A toy quadcopter looks out through its chin. We need the piece that frames the lens there and holds the camera head on its axis, which is level.

Datum is the point on that axis 0.2 mm behind the chin's surface. The white ABS shell has a round seat there, 9.2 mm across, that leans 17 degrees, its top further forward, with its floor 1 mm back along the axis. A 7.3 mm hole runs on from there along the axis.

The camera has a barrel 5.0 mm across and 2.2 mm long on a 6.2 mm square body, 2.2 mm deep. Its lens is 2.0 mm across and stands 1.8 mm ahead of the barrel. The camera's back may lie up to 7 mm behind the datum. A ledge in the shell, 0.1 mm under the body, keeps the camera from turning about its axis.

The lens must not touch a wall that the chin runs into. Stray light should not reach it from the sides. Both joints are permanent. 100,000 a year.

The face must lean while the camera looks level, so the piece has two directions: a 9 mm flange that leans 17 degrees with its seat, and a 7.1 mm spigot along the lens's axis. The leaning flange fits its seat only one way up, so it can't be glued in turned. There is 0.1 mm all round for glue.

I mould it in black ABS, which swallows stray light and bonds to the shell with the same glue.

From behind, a 5.2 mm bore takes the barrel for 1.7 mm and stops it 2.2 mm behind the datum. The camera's back then lies at 6.6 mm. A 2.4 mm aperture lets the lens through, with its tip 0.4 mm behind the plane of the flange's rim and its rounded lower edge 0.19 mm, so a wall meets the rim first. The barrel can lie 0.1 mm off centre in its bore, so in a 2.1 mm aperture, with only 0.05 mm round the lens, the glass could rub. At 2.4 mm the lens has 0.2 mm round it, and 0.1 mm is left when the barrel lies against its bore. The face is dished by up to 0.41 mm round the lens. The spigot's end is bevelled to find the hole, and its hidden end can carry the gate.

CAD program (build123d, mm):

```python
"""Lens bezel. A dished flange that leans with the chin, on a spigot along the lens's axis; the origin is the datum, +z looks ahead and +y is up."""

from build123d import *

WALL = 1
CHIN_LEAN = 17
BEZEL_D = 9
APERTURE_D = 2.4  # clears the 2 mm lens even when the barrel lies against its bore
BEZEL_SPIGOT_D, BEZEL_LENGTH, BARREL_D, BARREL_SEAT, GLUE_GAP = 7.3, 3.9, 5, 2.2, 0.2
BEZEL_FACE = Plane(Rot(X=CHIN_LEAN))


def turned(*profile):
    """A solid of revolution about z through (radius, height) corners."""
    with BuildPart() as part:
        with BuildSketch(Plane.XZ):
            Polygon(*profile, align=None)
        revolve(axis=Axis.Z)
    return part.part


def bezel_outline(depth, more):
    """The bezel's round, leaning face, set back along the lens's axis."""
    return Pos(Z=-depth) * Wire.make_circle(BEZEL_D / 2 + more, BEZEL_FACE)


r, spigot_r, bore = BEZEL_D / 2, (BEZEL_SPIGOT_D - GLUE_GAP) / 2, (BARREL_D + GLUE_GAP) / 2
with BuildPart() as part:
    add(turned((0, 2), (spigot_r, 2), (spigot_r, 0.3 - BEZEL_LENGTH), (spigot_r - 0.1, -BEZEL_LENGTH), (0, -BEZEL_LENGTH)))
    add(Solid.make_loft([bezel_outline(WALL, 0), bezel_outline(-4, -0.1)], ruled=True))
    with Locations(BEZEL_FACE):
        add(turned((0, -0.45), (r - 1.8, -0.35), (r - 1.2, 0), (r + 3, 0), (r + 3, 8), (0, 8)), mode=Mode.SUBTRACT)
    add(turned((0, -BEZEL_LENGTH), (bore + 0.1, -BEZEL_LENGTH), (bore, 0.3 - BEZEL_LENGTH), (bore, -BARREL_SEAT), (APERTURE_D / 2, -BARREL_SEAT), (APERTURE_D / 2, 1), (0, 1)), mode=Mode.SUBTRACT)

result = part.part
```
